The battery of our transport robot stands on the chassis's base plate, against a cross wall at its front. We need the piece that keeps its foot from sliding backwards.

- The battery is a 16 kg block, 146 mm long, 304 mm wide and 160 mm high. It is lifted straight up for exchange.
- Measured from the cross wall's face, the stop's face lies at 150 mm, centred on the battery's width.
- Behind that face 30 mm are free, and 90 mm to each side of the centre.
- The base plate is 10 mm steel, laser-cut, and can still be given openings. The chassis's upright plates are 12 mm S355, welded on and powder coated.
- Load: a knock of 1 g, about 160 N. Indoors, dry.

We build 200 robots a year, with one stop in each.

The stop only has to catch the battery's foot, so a low upright plate is enough. I cut it by laser from the chassis's own 12 mm S355 and let it be welded and coated with the rest; it then needs no stock or operation of its own.

It is 120 mm long and 20 mm high. The battery needs to rise only 20 mm to be free of it. At 160 N on the top edge, the root sees 160 x 20 = 3.2 N m on a section of 120 x 12 mm, about 1 MPa.

The weld to the base plate runs along the rear face only. The battery has just 150 - 146 = 4 mm of play, and a bead on its side would stand under its foot. With a throat of 3 mm over the 120 mm, the 3.2 N m bend the weld with about 18 MPa, which is little.

A tenon 50 mm long and 8 mm deep drops into a slot in the base plate. It sets the 150 mm space without a jig and ends 2 mm above the plate's underside. The two upper corners are rounded to 6 mm.

The part in build123d (millimetres):

```python
"""Battery stop, drawn lying flat: x runs along the battery's width from its centre, y up from the base plate's top, z through the thickness."""

from build123d import *

WEB_T = 12
RIB_H = 20
TENON_L = 50
TENON_H = 8
LEAD = 0.5
BATTERY_STOP_L = 120
LOW = (Align.CENTER, Align.CENTER, Align.MIN)


def rounded(*points):
    """A polygon; a third number rounds that corner."""
    with BuildSketch() as shape:
        with BuildLine():
            Polyline(*[p[:2] for p in points], close=True)
        make_face()
        for x, y, r in (p for p in points if len(p) > 2):
            fillet(shape.vertices().sort_by_distance((x, y, 0))[0], r)
    return shape.sketch


def turned(*points):
    """A solid of revolution about z from its radii and heights."""
    with BuildPart() as part:
        with BuildSketch(Plane.XZ):
            add(rounded(*points))
        revolve(axis=Axis.Z)
    return part.part


def shaft(profile):
    return turned((0, profile[0][1]), *profile, (0, profile[-1][1]))


def tenoned(outline, places):
    """An outline that stands on y = 0, with tenons at those x."""
    with BuildSketch() as shape:
        add(outline)
        with Locations(*[(x, 0) for x in places]):
            Rectangle(TENON_L, TENON_H, align=(Align.CENTER, Align.MAX))
    return shape.sketch


outline = tenoned(rounded((-BATTERY_STOP_L / 2, 0), (BATTERY_STOP_L / 2, 0), (BATTERY_STOP_L / 2, RIB_H, 6), (-BATTERY_STOP_L / 2, RIB_H, 6)), [0])
t = WEB_T
holes = ()
seats = ()

with BuildPart() as part:
    extrude(outline, amount=t, dir=(0, 0, 1))
    for d, places in holes:
        with Locations(*places):
            Cylinder(d / 2, t, align=LOW, mode=Mode.SUBTRACT)
    for d, places in seats:
        bore = shaft([(d / 2 + LEAD, 0), (d / 2, LEAD), (d / 2, t - LEAD), (d / 2 + LEAD, t)])
        with Locations(*places):
            add(bore, mode=Mode.SUBTRACT)

result = part.part
```
